Two diagonally opposite posts of an antenna positioner's column need a foot that holds them to the carriage and also fixes the column's place; 40 are needed a year. From the column's axis, the post is a 40 × 40 × 5 mild steel angle with its outer corner at (100, 100) and its legs running inward, and foot and post must become one rigid piece, whose sole is machined flat with the other three. The carriage offers an M8 thread at (86, 117) and a 6 mm dowel at (69, 119), the other dowel being 275 mm away across the column; a gear case stands on the same surface with a corner at (66, 78), its motor mount, which starts 2 mm above that surface, has a side from (59, 82) to (48, 119), and a push on the antenna can pull the screw with 260 N.

Mild steel S235 welds to the post, and a flat outline can be cut by laser. The foot is 10 mm thick once its sole is faced, so it is cut from 12 mm plate.

The screw has to stand outside the post, where a key reaches it. The plate therefore runs 30 mm past the angle, to y = 130. The pull of 260 N acts 17 mm from the post's face: 4.4 N m over a section 40 × 10 mm, or 6.6 MPa.

A full square under the angle would run into the gear case's corner. The inner edge is cut diagonally from (60, 94) to (94, 60), which clears that corner by about 7 mm and the motor mount by 4 mm, and still leaves 1 mm beside each leg's end for the weld.

The screw hole is 9 mm. The dowel hole is 6.1 mm, because the welded column must drop over two dowels far apart. With that play the spacing of the two holes may be off by only 0.1 mm, and welding can shift the feet by more. So the laser leaves this hole out; it is drilled and reamed after welding, in the set-up that faces the soles. It has a lead-in on the sole, cut after the facing.

The part in CadQuery (millimetres):

```python
"""Post foot. The four soles are faced in one cut after welding; the top plate is then spot-faced and bored from them and the two dowel holes."""

import cadquery as cq

CLEARANCE = {2: 2.4, 3: 3.4, 4: 4.5, 5: 5.5, 6: 6.6, 8: 9, 10: 11}
LEAD_IN = 0.5
DOWEL = 6
COLUMN_W = 200
POST_LEG = 40
FOOT_T, FOOT_REACH, FOOT_CORNER = 10, 130, 94
FOOT_SCREW, FOOT_DOWEL, FOOT_DOWEL_PLAY = (86, 117), (69, 119), 0.1


FOOT_CORNERS = [(COLUMN_W / 2, COLUMN_W / 2 - POST_LEG), (COLUMN_W / 2, FOOT_REACH), (COLUMN_W / 2 - POST_LEG, FOOT_REACH),
                (COLUMN_W / 2 - POST_LEG, FOOT_CORNER), (FOOT_CORNER, COLUMN_W / 2 - POST_LEG)]


def foot_plate():
    return (
        cq.Workplane("XY")
        .polyline(FOOT_CORNERS)
        .close()
        .extrude(FOOT_T)
        .edges("|Z and >Y")
        .fillet(3)
        .faces(">Z")
        .workplane(origin=(0, 0, FOOT_T))
        .pushPoints([FOOT_SCREW])
        .hole(CLEARANCE[8])
    )


# A bore with a lead-in at its mouth; here it takes the dowel.
result = (
    foot_plate()
    .faces(">Z")
    .workplane(origin=(0, 0, FOOT_T))
    .pushPoints([FOOT_DOWEL])
    .hole(DOWEL + FOOT_DOWEL_PLAY)
    .faces("<Z")
    .edges(cq.selectors.NearestToPointSelector((*FOOT_DOWEL, 0)))
    .chamfer(LEAD_IN)
)
```
